This is the front plate of a metal guitar body, 1,500 a year, bright and handled with sweaty hands; the air inside must also sound through it. From the cone's axis in the outer face, y toward the neck, the 0.8 mm side wall follows these half-outline corners (x, y, radius): (58, 293, 140), (151, 269, 70), (105, 125, 60), (183, 27, 245), (179, -144, 100), (61, -172, 330); its edge starts 5 mm down and must finish flush. A cone well, 122.6 mm in inner radius with a 1.2 mm flange out to 132, joins from below. A 1 mm cover of 131.5 mm radius lies over it, its rim 0.5 mm below the face, held by eight evenly spaced ST2.2 screws at radius 127.5, the first 22.5° from the x axis. Five 3 mm neck screws pass at (±19, 284), (0, 253) and (±19, 226), on a soldered body that scatters. A hook with a 3 mm inside bend pulls on the tail edge with 830 N; a maple block 40 mm wide, glued behind that edge, passes the pull to a wooden bar that runs to the neck.

The plate has to join a wall flush, seat a cover and let sound out, so it is 0.8 mm brass C260, which presses and solders well, chromed. A laser-cut blank takes one press stroke that forms the edge, the lip, the cover's seat and the f-hole edges; then the lip is joggled and the plate pierced.

The edge radius is 3 mm, to suit the hook. The lip reaches 9 mm down and is joggled in by 0.9 mm: 0.8 for the wall and 0.1 for solder. That leaves a lap of about 4 mm. The cover's recess is 1.5 mm deep. The opening has the well's own 245.2 mm bore, so one plug centres both for soldering.

The cover screws get 1.85 mm pilots, drilled through plate and flange after soldering, because 2 mm of brass holds a thread that 0.8 mm would not. The neck screws get 4 mm holes for the scatter. Two f-holes, 115 mm long, let the body's air sound. Their edges roll in 0.8 mm, and a tie about 7.5 mm wide parts each one's two slots.

CAD program (FreeCAD, mm):

```python
"""Top."""

import math

import FreeCAD as App
import Part
from FreeCAD import Vector

SHEET = 0.8
NECK_END = 293
TAIL_END = -172
BOUTS = [(58, NECK_END, 140), (151, 269, 70), (105, 125, 60), (183, 27, 245), (179, -144, 100), (61, TAIL_END, 330)]
EDGE_R = 3
LIP = 9
SOLDER_GAP = 0.1
SIDE_EDGE, JOGGLE = 5, SHEET + SOLDER_GAP  # each lip steps in, so the side stops on the step and lies flush; solder fills the groove
SEAT_R, SEAT_SLOPE, SEAT_DEPTH = 132, 3, 1.5  # recess for the coverplate
F_HOLE_AT = (72, 206)  # each f-hole is two like halves about this point
F_SLOT = [(7, 6, 1), (7.5, 36, 45), (2, 54, 12), (-16, 57.5, 0.8), (-16, 55, 0.8), (-4, 50, 9), (-3.5, 24, 80), (-6.5, 2, 1)]
F_EYES = [(-23.5, 53, 9), (13.5, 5.5, 4)]  # x, y, diameter
F_ROLL, F_SINK = 1.6, 0.8  # their edges are rolled in
WELL_R = 122.6
RIM_PILOT = 1.85  # for an ST2.2 screw in 2 mm of brass; drilled through top and flange after soldering
SADDLE_T = 3
SCALE = 648
SETBACK = 2
NUT_Y = SCALE + SETBACK + SADDLE_T / 2
DOT_APART = 19
FLOAT_D = 4  # holes for the neck's screws, wide enough for the scatter of a soldered body


def fret(n):
    return -SCALE * (1 - 2 ** (-n / 12))


def between(n):
    return (fret(n - 1) + fret(n)) / 2


BLOCK_SCREWS = [(x, between(n)) for n in (15, 19) for x in (-DOT_APART, DOT_APART)]
STICK_SCREW = (0, between(17))
BOARD_SCREWS = [*BLOCK_SCREWS, STICK_SCREW]


def both_sides(half):
    return [*half, *[(-x, *rest) for x, *rest in reversed(half)]]


def outline(corners, z=0, grow=0):
    """A closed wire with rounded corners (x, y, radius), given anticlockwise, and grown outwards."""
    points = [Vector(x, y, z) for x, y, _ in corners]
    arcs = []
    for i, (corner, (_, _, r)) in enumerate(zip(points, corners)):
        back = (points[i - 1] - corner).normalize()
        ahead = (points[(i + 1) % len(points)] - corner).normalize()
        half_angle = back.getAngle(ahead) / 2
        reach = r / math.tan(half_angle)
        centre = corner + (back + ahead).normalize() * (r / math.sin(half_angle))
        middle = centre + (corner - centre).normalize() * r
        convex = ahead.cross(back).z > 0
        ratio = (r + grow if convex else r - grow) / r
        arcs.append([centre + (p - centre) * ratio for p in (corner + back * reach, middle, corner + ahead * reach)])
    edges = []
    for i, arc in enumerate(arcs):
        edges.append(Part.LineSegment(arcs[i - 1][2], arc[0]).toShape())
        edges.append(Part.Arc(*arc).toShape())
    return Part.Wire(edges)


def body_outline(z, inset=0):
    return outline(both_sides(BOUTS)[::-1], z, -inset)


def half_f_hole(z, grow=0):
    eyes = [Part.Wire(Part.makeCircle(d / 2 + grow, Vector(x, y, z), Vector(0, 0, 1))) for x, y, d in F_EYES]
    return [outline(F_SLOT, z, grow), *eyes]


def f_holes(half):
    """Both f-holes, from the solids of one half."""
    x, y = F_HOLE_AT
    mirrored = [s.mirror(Vector(0, 0, 0), Vector(1, 0, 0)) for s in half]
    holes = []
    for centre, solids in ((Vector(x, y, 0), half), (Vector(-x, y, 0), mirrored)):
        turned = [s.rotated(Vector(0, 0, 0), Vector(0, 0, 1), 180) for s in solids]
        holes += [s.translated(centre) for s in [*solids, *turned]]
    return holes


def pan(under):
    """What lies below the outer face (under = 0) or the inner face (under = SHEET) of a top or back."""
    shoulder, neck = SIDE_EDGE - 2 * SHEET, SIDE_EDGE + 2 * SOLDER_GAP  # the step slopes 1 in 2
    plate = Part.Face(body_outline(-under, under)).extrude(Vector(0, 0, under - shoulder))
    lip = Part.makeLoft(
        [body_outline(-z, under + inset) for inset, z in ((0, shoulder), (JOGGLE, neck), (JOGGLE, LIP))],
        True,
        True,
    )
    rim = [e for e in plate.Edges if all(v.Z > -under - 0.01 for v in e.Vertexes)]
    return plate.makeFillet(EDGE_R - under, rim).fuse(lip)


def top_form(under):
    seat = Part.makeCone(
        SEAT_R + under / 4,
        SEAT_R + SEAT_SLOPE + under / 4,
        SEAT_DEPTH,
        Vector(0, 0, -under - SEAT_DEPTH),
        Vector(0, 0, 1),
    )
    rolls = [
        Part.makeLoft([low, high], True, True)
        for low, high in zip(half_f_hole(-under - F_SINK), half_f_hole(-under, F_ROLL))
    ]
    return pan(under).cut(seat).cut(f_holes(rolls))


def drill(x, y, r):
    return Part.makeCylinder(r, LIP, Vector(x, y, -LIP))


slots = f_holes([Part.Face(wire).extrude(Vector(0, 0, -LIP)) for wire in half_f_hole(0)])
well = drill(0, 0, WELL_R)
rim_angles = [math.radians(22.5 + 45 * i) for i in range(8)]
rim_screws = [drill(127.5 * math.cos(a), 127.5 * math.sin(a), RIM_PILOT / 2) for a in rim_angles]
board_screws = [drill(x, NUT_Y + y, FLOAT_D / 2) for x, y in BOARD_SCREWS]

top = (
    top_form(0)
    .cut(top_form(SHEET))
    .cut(slots)
    .cut(well)
    .cut(rim_screws)
    .cut(board_screws)
    .removeSplitter()
)

result = top
Part.show(result)
```
